A pipette's correction setting is seldom used and must not be moved by accident. Design the lid that closes it off; it is prised out when needed and pushed back by hand, over years of use.

Heights are from the handle's foot, depths behind its vertical axis. The lid lies in a bezel recess 12.2 mm wide, from height 27.7 to 36.8 mm, with corners R1 below and R1.5 above. The recess floor is at depth 11.9 mm and the bezel's face at 13 mm. At heights 30.7 to 33.5 mm the bezel is open across 11.4 mm, between two rails. Their inner faces are 5.7 mm either side of centre, and their far edges are at depth 8.7 mm.

Between the rails is a slider 8.8 mm wide. A ring of 9 mm radius turns about the axis behind. Seal and slider stand out to depth 11.8 mm. They stand in an opening 8.3 mm wide, which runs through the bezel from height 25.5 to 36 mm and so stays open below the lid.

The lid is wiped with 70% ethanol and autoclaved at 121 °C. We need 20,000 a year.

Repeated snapping decides the material. Each hook is 0.7 mm thick and must bend 0.3 mm at a barb 3.5 mm from its root: 1.5 × 0.7 × 0.3/3.5² = 2.6% strain. Plain PP takes that again and again, where a glass-filled grade could crack. It also stands ethanol and steam.

The plate is 12 × 8.9 mm, with 0.1 mm of play all round, and 1.1 mm thick, which makes it flush with the bezel.

Two hooks, 2.6 mm wide, go in along the rails and catch 0.3 mm behind their far edges. The barbs have a lead-in at the front and a sloped back, so the lid snaps in with a push and lets go when prised. The hooks' inner faces clear the slider by 0.55 mm. They end at depth 7.7 mm, where their inner corners are 9.15 mm from the axis and just miss the ring.

The inner face has a notch at its lower edge, 3.5 mm wide and 0.4 mm deep. A thin blade gets into it from the bezel's opening, which reaches 2.2 mm below the recess. The seal behind leaves it 11.9 + 0.4 − 11.8 = 0.5 mm, which is too tight for a nail.

CAD program (build123d, mm):

```python
"""Offset cover. Lies in the bezel's recess, and is prised out by its notch."""

from build123d import *

BACK_Y = 13
COVER_W, COVER_LOW, COVER_TOP, COVER_Y = 12, 27.8, 36.7, 11.9
RAIL_X = 5.7
RAIL_Y = 8.7
HOOK_H = 30.8
HOOK_W = 2.6


def outline(plane, *points):
    """A closed sketch through (u, v) or (u, v, corner radius)."""
    with BuildSketch(plane) as sketch:
        Polygon(*[p[:2] for p in points], align=None)
        for u, v, radius in (p for p in points if len(p) == 3):
            fillet(sketch.vertices().sort_by_distance((u, v, 0))[0], radius)
    return sketch.sketch


def facing(y):
    """An upright plane at y, with x and height as its axes; it looks to the front."""
    return Plane.XZ.offset(-y)


def pair(sketch, length):
    """A feature extruded both ways from its sketch, and its twin on the other side."""
    with BuildPart() as twins:
        extrude(sketch, length / 2, both=True)
        mirror(about=Plane.YZ)
    return twins.part


def cover_outline(gap=0):
    x, low, top = COVER_W / 2 + gap, COVER_LOW - gap, COVER_TOP + gap
    return outline(facing(COVER_Y), (-x, low, 1), (x, low, 1), (x, top, 1.5), (-x, top, 1.5))


leg, barb = RAIL_X - 0.05, RAIL_X + 0.3
with BuildPart() as cover:
    extrude(cover_outline(), COVER_Y - BACK_Y)
    with Locations((0, COVER_Y, COVER_LOW)):
        Box(3.5, 0.8, 1.6, mode=Mode.SUBTRACT)
    hook = [(leg - 0.7, COVER_Y), (leg - 0.7, RAIL_Y - 1), (leg - 0.1, RAIL_Y - 1), (barb, RAIL_Y - 0.35), (barb, RAIL_Y - 0.22),
            (leg, RAIL_Y), (leg, COVER_Y)]
    add(pair(outline(Plane.XY.offset(HOOK_H + HOOK_W / 2), *hook), HOOK_W))

result = cover.part
```
